A small camera looks out through a robot's shell, and this part hangs it from the deck above. The camera is 34 × 34 mm and weighs 40 g; its flat back has two M3 threads 12 mm either side of the lens axis, and a USB plug goes into the back on that axis. The axis lies 37 mm below the deck's underside, where two M4 threads wait 10 mm either side of it and 15 mm inboard of the camera's back. Someone wiping the lens may push with 20 N. Three go into each robot, 3,000 a year.

Two flat faces at a right angle are all that's needed, so I bend one strip of 1.5 mm steel, 34 mm wide like the camera. It is laser cut, bent once and zinc plated.

The short leg, 24 mm, lies under the deck with two 4.5 mm holes. These leave some play for centring the lens in the shell. The long leg is 52 mm and ends 15 mm below the lens axis, so it backs nearly the whole camera.

The plug comes through a window of 14 × 21 mm, which leaves 3.3 mm of steel beside each 3.4 mm screw hole. A push of 20 N at the lens bends the bracket with 20 × 37 = 740 N mm as far as the deck screws, where the holes leave a section of 9.4 mm³: 79 MPa against 235. Thicker sheet would gain nothing.

The part in build123d (millimetres):

```python
"""Camera bracket."""

from math import radians, tan
from build123d import *

ADD = Mode.ADD
CUT = Mode.SUBTRACT
CLEAR = {3: 3.4, 4: 4.5, 5: 5.5, 6: 6.6}


def pair(x, y):
    return [(x, y), (-x, y)]


def around(centres, offsets):
    return [(x + u, y + v) for x, y in centres for u, v in offsets]


CAMERA_Z = 216
DECK_Z = 253
SHEET_T = 1.5
BEND_R = 1.5
CAMERA_W = 34
CAMERA_HOLES = pair(12, 0)
CAMERA_LEGS, CAMERA_FEET, PLUG_WINDOW = (24, DECK_Z - CAMERA_Z + 15), pair(10, 15), (14, 21, 2)
CENTRE = [(0, 0)]


def prism(sketch, z0, z1, mode=ADD, at=CENTRE, on=Plane.XY, taper=0):
    """The sketch, extruded from z0 to z1 above a plane at each place; a taper narrows it toward z1."""
    faces = [face for x, y in at for face in (on * Pos(x, y, z0) * sketch).faces()]
    extrude(faces, abs(z1 - z0), dir=on.z_dir * (1 if z1 > z0 else -1), taper=taper, mode=mode)


def outline(points, rounds=()):
    """A polygon; rounds: (corner's index, radius)."""
    with BuildSketch() as sketch:
        turn = sum(a[0] * b[1] - a[1] * b[0] for a, b in zip(points, [*points[1:], points[0]]))
        Polygon(*(points if turn > 0 else points[::-1]), align=None)
        for k, r in rounds:
            fillet(sketch.vertices().sort_by_distance((*points[k], 0))[0], r)
    return sketch.sketch


def rect(w, h, r=0):
    with BuildSketch() as sketch:
        RectangleRounded(w, h, r) if r else Rectangle(w, h)
    return sketch.sketch


def rod(d, z0, z1, mode=ADD, at=CENTRE, on=Plane.XY, draft=0):
    """A round boss or hole, d across at z0; draft narrows it toward z1."""
    h, way = abs(z1 - z0), on.z_dir * (1 if z1 > z0 else -1)
    starts = [Plane(on.from_local_coords((x, y, z0)), x_dir=on.x_dir, z_dir=way) for x, y in at]
    add([Solid.make_cone(d / 2, d / 2 - h * tan(radians(draft)), h, p) if draft else Solid.make_cylinder(d / 2, h, p) for p in starts], mode=mode)


def angle_section(legs):
    """A bent angle in the YZ plane: its outer corner at the origin, one leg toward +y, the other down."""
    (a, b), t = legs, SHEET_T
    return outline([(0, 0), (0, -b), (t, -b), (t, -t), (a, -t), (a, 0)], [(0, BEND_R + t), (3, BEND_R)])


lens = [(0, CAMERA_Z - DECK_Z)]
with BuildPart() as part:
    prism(angle_section(CAMERA_LEGS), -CAMERA_W / 2, CAMERA_W / 2, on=Plane.YZ)
    rod(CLEAR[4], 0, -SHEET_T, CUT, CAMERA_FEET)
    rod(CLEAR[3], 0, -SHEET_T, CUT, around(lens, CAMERA_HOLES), Plane.XZ)
    prism(rect(*PLUG_WINDOW), 0, -SHEET_T, CUT, lens, Plane.XZ)

result = part.part
```
